In a model servo, this wheel takes the drive from the motor and passes it to a brass pinion on its own axis. The motor's pinion has nine teeth of module 0.3 at a pressure angle of 25°, shifted out by 0.2 module, and its axis is 8.85 mm away. The brass pinion has ten teeth of module 0.3 with the same angle and shift, is 3.6 mm long and turns on a fixed pin; its foot is 0.25 mm above a plastic deck. The next wheel passes 1.45 mm above that deck, and a shaft of 5.5 mm turns 10.8 mm from the axis. At stall the wheel passes on up to 26 mN m. It turns at up to 2,230 rpm, greased, at up to 80 °C. With eighteen in each robot, 54,000 are needed a year.

The centre distance sets the teeth: 2 × 8.85 / 0.3 = 59 in all, so the wheel has 50 and reduces 5.6 to 1. Its teeth are shifted in by 0.2 module, as far as the motor pinion's are shifted out, which keeps that distance. It is about 15.5 mm across and clears the neighbouring shaft by about 0.35 mm.

The load is small: 26 / 7.5 = 3.5 N at the teeth. A wheel 0.9 mm thick is enough, and leaves 0.25 mm over the deck and 0.3 mm under the next wheel. Glass-filled nylon keeps its strength at 80 °C well enough for that.

For 54,000 a year the wheel is moulded straight round the foot of the brass pinion. The ten teeth key it against turning, so there is no press fit to burst such a thin disc.

The gate is on the underside, in a well 2.2 mm wide and 0.3 mm deep, 4.2 mm from the axis. Its mark stays below the surface and cannot rub on the deck.

The part in build123d (millimetres):

```python
"""First gear."""

import math
from functools import cache
from build123d import *

CUT = Mode.SUBTRACT
STAGES = [(0.3, 9, 50), (0.3, 10, 53), (0.45, 11, 31), (0.6, 9, 27)]
PRESSURE_ANGLE, BACKLASH = 25, 0.06
SHIFT, ADDENDUM, DEDENDUM, ROOT_FILLET = 0.2, 0.95, 1.15, 0.35  # in modules
FIRST_Z = (2.65, 3.55, 6.25)  # underside, top of the wheel, top of the pinion
FIRST_GATE, GATE_WELL = (4.2, 0), (2.2, 0.3)  # its gate's mark is sunk, clear of the deck


def polar(r, degrees):
    return r * math.cos(math.radians(degrees)), r * math.sin(math.radians(degrees))


def circles(d, centres=((0, 0),)):
    with BuildSketch() as sketch:
        with Locations(*centres):
            Circle(d / 2)
    return sketch.sketch


def prisms(sketch, z0, z1, draft=0, on=Plane.XY):
    """A sketch drawn out from height z0 to z1 over a plane; with draft it narrows on the way."""
    way, solids = Vector(0, 0, abs(z1 - z0)), []
    for face in sketch.faces():
        solid = Solid.extrude_taper(face if face.normal_at().Z > 0 else -face, way, draft) if draft else Solid.extrude(face, way)
        solids.append(on.location * Pos(0, 0, z0) * (solid if solid.center().Z * (z1 - z0) > 0 else solid.mirror(Plane.XY)))
    return solids


def rise(sketch, z0, z1, draft=0, mode=Mode.ADD, on=Plane.XY):
    add(prisms(sketch, z0, z1, draft, on), mode=mode)


def holes(d, centres, z0, z1, draft=0, on=Plane.XY):
    rise(circles(d, centres), z0, z1, draft, CUT, on)


def involute_gear(module, teeth, shift):
    """The first tooth lies on +x."""
    pitch, pressure = module * teeth / 2, math.radians(PRESSURE_ANGLE)
    base, tip, root = pitch * math.cos(pressure), pitch + module * (ADDENDUM + shift), pitch - module * (DEDENDUM - shift)
    thick = module * (math.pi / 2 + 2 * shift * math.tan(pressure)) - BACKLASH / 2

    def half(r):
        angle = math.acos(base / max(r, base))
        return math.degrees(thick / 2 / pitch + math.tan(pressure) - pressure - math.tan(angle) + angle)

    foot, corners, edges = max(base, root + ROOT_FILLET * module), [], []
    for k in range(teeth):
        for side in (-1, 1):
            flank = [polar(r, k * 360 / teeth + side * half(r)) for r in (foot, (foot + tip) / 2, tip)]
            below = polar(root, k * 360 / teeth + side * (half(foot) + math.degrees(0.8 * ROOT_FILLET * module / root)))
            edges += [Edge.make_three_point_arc(*flank), Edge.make_tangent_arc(flank[0], -Vector(flank[0]), below)]
            corners += [below, flank[2]][::-side]
    edges += [Edge.make_line(corners[k - 1], corners[k]) for k in range(0, len(corners), 2)]
    return Face(Wire(edges))


def pinion(stage):
    return involute_gear(STAGES[stage][0], STAGES[stage][1], SHIFT)


def wheel(stage):
    return involute_gear(STAGES[stage][0], STAGES[stage][2], -SHIFT)


@cache
def make_first_gear():
    """Moulded round the foot of its brass pinion, whose teeth key it. It turns about the z axis, and the deck's top lies at z = 2.4."""
    with BuildPart() as gear:
        rise(wheel(0), FIRST_Z[0], FIRST_Z[1])
        rise(pinion(1), FIRST_Z[0], FIRST_Z[1], mode=CUT)
        holes(GATE_WELL[0], [FIRST_GATE], FIRST_Z[0], FIRST_Z[0] + GATE_WELL[1], 30)
    return gear.part


result = make_first_gear()
```
